A straw cutter's knife must stay close under its fixed blade over the whole stroke, or the straw folds into the gap. At each side the knife has a horn that never leaves the blade. Design the guide for one horn.

Datum: the fixed blade's underside (z = 0), its screw line (x = 0), the machine's middle (y = 0).
- Horn: 5 mm thick, from y = 268 to 290, sliding 100 mm along x. With the knife open it ends at x = 3, and it closes toward -x. It should run 0.05 mm under the blade.
- Plain 6.6 mm holes in the blade at y = 298 and 317, for M6 screws that go on into nuts in the cross rail above it.
- A guard sheet with its outer face at y = 270 is to be held by two M8 screws at x = ±18, z = -21.
- A frame rail stands at y = 350.
- Allow 150 N downward on the horn.
- Straw dust and sand, no oil.
- 20 a year.

The horn slides dry in dust, so the pad is acetal, which needs no oil and is much softer than the knife. Sand that beds in it can still score the horn. It is sawn from bar, and a rebate is milled along one upper edge.

The rebate is 5.05 mm deep for the 5 mm horn. The blade itself closes the top. The horn's weight and the 150 N lay it on the rebate's floor, so it runs 0.05 mm under the blade, as asked. With 0.05 mm of play below the horn as well, 5.1 mm in all, it would run 0.1 mm under the blade, twice that. A thinner horn would widen the gap too, so the rebate is milled 0.05 mm deeper than the horn's measured thickness. It is 20.2 mm wide, so the horn's outer edge has 0.2 mm of side play. With the knife open, about 25 mm of horn still lies in the pad: 150 / (25 x 20) = 0.3 MPa.

The block is 56 mm long, 58 mm wide and 32 mm high. It starts at the guard sheet and ends 22 mm short of the rail. The height takes the 9 mm cross holes for the guard's screws with 6.5 mm under them. Two upright 6.6 mm holes pass between those, at x = 0.

CAD program (FreeCAD, mm):

```python
"""Knife pad. It is screwed up against the fixed blade's underside, z = 0, and its rebate carries one horn under it; y points outward from the guard sheet's outer face, 270 from the machine's middle."""

import FreeCAD as App
import Part
from FreeCAD import Vector

HALF = 15
BASE_Z = 405
BASE_LOW = BASE_Z - HALF
CLEAR = {3: 3.4, 4: 4.5, 5: 5.5, 6: 6.6, 8: 9, 10: 11, 12: 12.5}  # holes for screws
KNIFE = 5
KNIFE_HALF = 290
KNIFE_PLAY = 0.05
THROAT_Y = 268
BLADE_HALF = 328
PAD = (56, 32)
PAD_BOLTS_Y = (298, 317)
MAT_BAR_OUT = 18
MAT_BAR_Z = 364
SHIELD = 2

PAD_Y = THROAT_Y + SHIELD
REBATE = (KNIFE_HALF - PAD_Y + 0.2, KNIFE + KNIFE_PLAY)  # the horn lies on its floor; mill it to the horn's measured thickness and the play

length = BLADE_HALF - PAD_Y
pad = Part.makeBox(PAD[0], length, PAD[1], Vector(-PAD[0] / 2, 0, -PAD[1]))
pad = pad.cut(Part.makeBox(PAD[0] + 2, REBATE[0] + 1, REBATE[1] + 1, Vector(-PAD[0] / 2 - 1, -1, -REBATE[1])))
for y in PAD_BOLTS_Y:
    pad = pad.cut(Part.makeCylinder(CLEAR[6] / 2, PAD[1] + 2, Vector(0, y - PAD_Y, -PAD[1] - 1)))
for s in (-1, 1):
    start = Vector(s * MAT_BAR_OUT, -1, MAT_BAR_Z - BASE_LOW + KNIFE)
    pad = pad.cut(Part.makeCylinder(CLEAR[8] / 2, length + 2, start, Vector(0, 1, 0)))

result = pad.removeSplitter()
Part.show(result)
```
